A generator set of 5 t hangs from one crane hook by two lugs under its roof line. We need the cross member that holds these lugs and passes the load to two steel uprights, one at each side of the set.

Datum: the middle of the member's top face. The uprights are 12 mm mild steel plates, and their inner faces are 643 mm either side. The lugs are plates 15 mm thick and 100 mm wide, standing upright with their width across the set, centred 560 mm either side. Their tails can be as long as you like. The slings pull at 45 degrees, so each lug gets 24.5 kN upward and 24.5 kN inward, at an eye 75 mm above the datum.

A rain gutter passes 15 mm above. Below you have 150 mm, and 60 mm to each side along the set. It is dry but unheated there. Yearly need: 150.

The inward pull tries to tip each lug, so a weld on the top face alone would bend that wall. I use a hollow section and pass the lugs right through it, so that they can be welded to both top and bottom walls. The tipping moment then becomes a pair of forces in the two walls.

Square tube of 100 × 100 × 6 mm in S235 is a stock size, and closed, so it also resists twist. It is sawn to 1,286 mm to fit between the uprights. The slots are milled through both walls in line, 15.4 mm wide for the 15 mm lugs, with round ends that clear their full width.

With the slots taken off, the section modulus is about 54,000 mm³. From upright to lug the lever is 83 mm: 24,500 × 83 / 54,000 = 38 MPa. Against 235 MPa that is little, but it is only the tube as a whole. The upward pull also bends the top and bottom walls between the lug and the tube's sides, and this decides. By the handbook formula for a plate welded lengthwise to a square tube, one wall gives way at 235 × 6² × (2 × 100 / 100 + 4 × √(1 − 15 / 100)) = 48,000 N, so the two together bear 96 kN. That is 3.9 times the 24.5 kN at each lug, which leaves room for a jerk of the crane.

The model, in build123d:

```python
"""Portal beam. The origin is the centre of the tube, 50 mm below the datum on its top face; x runs across the set, z up."""

from build123d import *

WIDTH = 1500
HALF = WIDTH / 2
RAIL_W = 95
WEB_X = HALF - RAIL_W
UPRIGHT_T = 12
BEAM = 100
BEAM_T = 6
LUG_X = 560
LUG_W = 100
LUG_T = 15
LUG_SLOT = LUG_T + 0.4
CUT = Mode.SUBTRACT


def box_section(w, h, wall, half_length):
    """Rectangular hollow section along x."""
    with BuildSketch(Plane.YZ) as section:
        RectangleRounded(w, h, 2 * wall)
        RectangleRounded(w - 2 * wall, h - 2 * wall, wall, mode=CUT)
    extrude(section.sketch, half_length, both=True)


with BuildPart() as part:
    box_section(BEAM, BEAM, BEAM_T, WEB_X - UPRIGHT_T)
    with BuildSketch() as slots, GridLocations(2 * LUG_X, 0, 2, 1):
        SlotCenterToCenter(LUG_W, LUG_SLOT)
    extrude(slots.sketch, BEAM, both=True, mode=CUT)

result = part.part
```
